A robot's wrist has two crossed drives on a common frame. A cover in two halves hides them; this is the rear half. Two a robot, 200 a year, painted.

Origin on the upper drive's axis, x along it, y back, z up:
- Upper drive: 50 mm across, x = -30 to 22. Its rear lid at x = -30 stays open to view.
- Lower drive: the same, along y at z = -78, with its output toward +y.
- Each sits in a frame ring of 26 mm radius that reaches 28 mm from the origin along its axis. Outputs, 33 mm across, turn and reach 31 mm.
- The halves meet at y = 0.
- The frame has an M3 thread at x = -12, y = 6, z = -39, entered from -x.
- The forearm's fork swings past at x = 31, and its cover at x = -32.
- The hand's bracket is bolted to the lower output and swings past at y = 31. Its neck, 20 mm wide, runs down to the hand.
- It must not rattle, and must come off with one screw.

Between the frame rings at 28 mm and the fork at 31 mm there is little room. I set the outside at 30.5 mm and the wall at 1.5 mm, which leaves 1 mm inside and 0.5 mm to the fork.

The shape follows the drives: two crossed half barrels, with the corners between them drawn in to a waist.

One screw alone would let the cover rattle. So two ribs, 3 mm wide, are curved to 50.3 mm, which leaves 0.15 mm to the upper drive's body. The screw's 3.4 mm hole lets the cover shift by 0.2 mm: push it forward until the ribs seat on the drive, then tighten the screw. The screw goes down a 10 mm post onto the frame, with its head in a 6.5 mm well.

The lower output has a 35 mm hole, 1 mm clear all round. The seam halves two more openings: 35 mm for the upper output, and 51 mm for that drive's rear lid.

With a closed lower hole, this half would not come off with one screw: the neck of the hand's bracket stands behind the hole's 13 mm rim, so the hand would have to be unbolted first. So a slot 24 mm wide runs from that hole down and through the bottom to the seam. With the hand straight, the cover pulls off backward past the 20 mm neck, with 2 mm on each side. Where the neck widens into its round head, with 8 mm radii, 0.9 mm is left; a 22 mm slot would leave 0.4 mm. The slot bares a strip of the lower drive, mostly behind the neck.

Inner ribs and a post across the draw would need slides in a mould. Printed PA12 has no such trouble, and is then painted.

CAD program (build123d, mm):

```python
"""Rear wrist shell."""

import functools
from dataclasses import dataclass
from build123d import *

X, Y, Z = Vector(1, 0, 0), Vector(0, 1, 0), Vector(0, 0, 1)
SIDES = {1: "left", -1: "right"}
FAR = 600
WRIST_LINK = 78
WRIST_FACE = 31
SEAM = 0.2
SADDLE = 3  # width of the ribs that seat a cover on its module
POST_D = 10
POST_FLOOR = 2
POST_WELL = 6.5
CLEAR = {2: 2.4, 3: 3.4, 4: 4.5, 5: 5.5, 6: 6.6, 8: 9}
BOARD = 1.6


@dataclass
class Drive:
    """One size of joint module. Its output face is z = 0, and the case lies toward -z."""

    name: str
    d: float
    plate: float  # the link's wall that the case is bolted to
    nose: float  # output face to mounting face
    case_bolts: tuple  # count, thread, circle
    output_bolts: tuple  # and the degrees between them: the one wider gap lets a link go on in one way only
    cover_count: int
    pilot: float
    bearing: tuple  # crossed rollers: bore, inner ring's wall, width
    gear_width: float
    ratio: int  # negative for a strain wave gear
    motor: tuple  # stator outside, bore, length
    ball: tuple  # rotor bearings: number, bore, outside
    tube: float
    brake: float  # its length
    notch: float  # in the rear cover, for the plugs
    torque: tuple  # rated and peak, N m
    grams: tuple  # crossed roller bearing, reducer, stator, rotor
    inward: tuple = (1, -1)  # the sides of the board whose sockets face the hollow shaft
    like: object = None  # the shorter size whose flange, bearings, plate and board it shares

    def __post_init__(self):
        journal, race, width = self.bearing
        mount = -self.nose
        front = mount - width - self.gear_width
        wall = front + SPIGOT - BALL_WIDTH - 1
        shield = wall - self.motor[2] - 2
        sensing = shield - SHIELD - self.brake
        board = sensing - SENSING
        rim = board - BOARD - BOARD_ROOM
        self.flange, self.rim = journal + 2 * race - 1, rim


BALL_WIDTH = 4
SPIGOT = 2
SHIELD = 6
SENSING = 5
BOARD_ROOM = 0.3
WRIST = Drive("Wrist", 50, 6, 9, (4, 3, 44), (4, 3, 24, 88), 4, 16, (30, 2, 6), 11, -100, (36, 22, 10), (6701, 12, 18), 8, 0, 12, (7.7, 19), (50, 85, 40, 12))
WRIST_HALF, WRIST_WAIST, WRIST_CAP = 30.5, (34, 75), (57, 35)
PLAY = 0.3
NECK_SLOT = 24  # lets the neck of the hand's bracket through, and the radii at its head


def facing(origin, way, across=None):
    """A place whose z points along way."""
    way = Vector(way)
    return Location(Plane(origin, across or (X if abs(way.X) < 0.9 else Y), way))


def rods(places, d, z0, z1, draft=0.0):
    if draft:
        return [Solid.make_cone(d / 2, d / 2 + draft * (z1 - z0), z1 - z0, Plane(place * Pos(0, 0, z0))) for place in places]
    return [Solid.make_cylinder(d / 2, z1 - z0, Plane(place * Pos(0, 0, z0))) for place in places]


def drill(places, d, depth):
    """Holes that go down from the places."""
    if places:
        add(rods(places, d, -depth, 0), mode=Mode.SUBTRACT)


def both_sides(points):
    """A closed outline from its right half."""
    return [*points, *((-p[0], *p[1:]) for p in reversed(points) if p[0])]


def outline(plane, points):
    """A polygon; a third number rounds that corner."""
    with BuildSketch(plane) as sketch:
        with BuildLine():
            Polyline(*(p[:2] for p in points), close=True)
        make_face()
        for p in points:
            if len(p) > 2:
                fillet(sketch.vertices().sort_by_distance((*p[:2], 0))[0], p[2])
    return sketch.sketch


def slab(sketch, way, start, end, mode=Mode.ADD):
    """Extrudes a sketch that lies through the origin, from start to end along way."""
    extrude(sketch.moved(Location(way * start)), end - start, dir=way, mode=mode)


def soften(edges, radius):
    """Edges under 2 mm, inside the covers, are chamfered."""
    return fillet(edges, radius) if radius >= 2 else chamfer(edges, 0.6 * radius)


def drum(at, d, z0, z1, edge):
    """A barrel with rounded rims."""
    with BuildPart() as part:
        add(rods([at], d, z0, z1))
        soften(part.edges().filter_by(GeomType.CIRCLE), edge)
    return part.part


@functools.cache
def wrist_skin(wall=0.0):
    """Two crossed barrels and a waist between them."""
    half = WRIST_HALF - wall
    with BuildPart() as part:
        slab(outline(Plane.YZ, both_sides([(half, -FAR), (half, half, half - 0.5)])), X, -half, half)
        slab(outline(Plane.XZ, both_sides([(half, -WRIST_LINK - half, half - 0.5), (half, FAR)])), Y, -half, half, Mode.INTERSECT)
        soften([e for e in part.edges() if e.length > 2 and (e.geom_type == GeomType.CIRCLE or abs(e.tangent_at(0).Z) > 0.9)], 3 - wall)
        with BuildSketch(Plane.XZ.rotated((0, 0, 20))):
            with Locations((WRIST_WAIST[0] + WRIST_WAIST[1], -WRIST_LINK / 2)):
                Circle(WRIST_WAIST[1] + wall)
        revolve(axis=Axis.Z, mode=Mode.SUBTRACT)
        add(drum(facing((0, 0, -WRIST_LINK), -Y), WRIST_CAP[0] - 2 * wall, 0, WRIST_CAP[1] - wall, 4 - wall))
    return part.part


def half_space(way, at=0.0):
    """All that lies beyond a seam."""
    return Solid.make_box(4 * FAR, 6 * FAR, FAR, Plane(facing(way * (at + SEAM), way) * Pos(-2 * FAR, -3 * FAR)))


def saddles(m, at, *levels, reach=8):
    """Hoops round a module, on which both halves of a cover seat."""
    return [rods([at], m.d + reach, z, z + SADDLE)[0] - rods([at], m.d + PLAY, z, z + SADDLE) for z in levels]


def post_wells(posts, draft=0.0):
    return rods(posts, POST_WELL, POST_FLOOR, 100, draft)


def shell(outer, room, keep=None, posts=(), sink=0.0, draft=0.0):
    """A cover's wall, cut from the skin. Its posts stand on the frame, each with a well for its screw."""
    add(outer)
    add(room.cut(*rods(posts, POST_D, -sink, 100, draft)) if posts else room, mode=Mode.SUBTRACT)
    if keep:
        add(keep, mode=Mode.INTERSECT)
    if posts:
        add(post_wells(posts, draft), mode=Mode.SUBTRACT)
        add(rods(posts, CLEAR[3], -sink - 1, POST_FLOOR + 1), mode=Mode.SUBTRACT)


WRIST_SEAT = facing((WRIST_FACE, 0, 0), X, Z)
SWING_SEAT = facing((0, WRIST_FACE, 0), Y, -Z)
WRIST_POSTS = {s: [facing((-12, s * 6, -WRIST_LINK / 2), -X)] for s in SIDES}
side = 1

with BuildPart() as part:
    shell(wrist_skin(), wrist_skin(1.5).cut(*saddles(WRIST, WRIST_SEAT, -44, -22, reach=9)), half_space(side * Y), WRIST_POSTS[side])
    drill([WRIST_SEAT, Pos(0, 0, -WRIST_LINK) * SWING_SEAT], WRIST.flange + 2, 8)
    drill([WRIST_SEAT * Pos(0, 0, WRIST.rim)], WRIST.d + 1, 12)
    slab(outline(Plane.XZ, both_sides([(NECK_SLOT / 2, -FAR), (NECK_SLOT / 2, -WRIST_LINK)])), Y, 0, FAR, Mode.SUBTRACT)  # the cover comes off past the hand's bracket

result = part.part
```
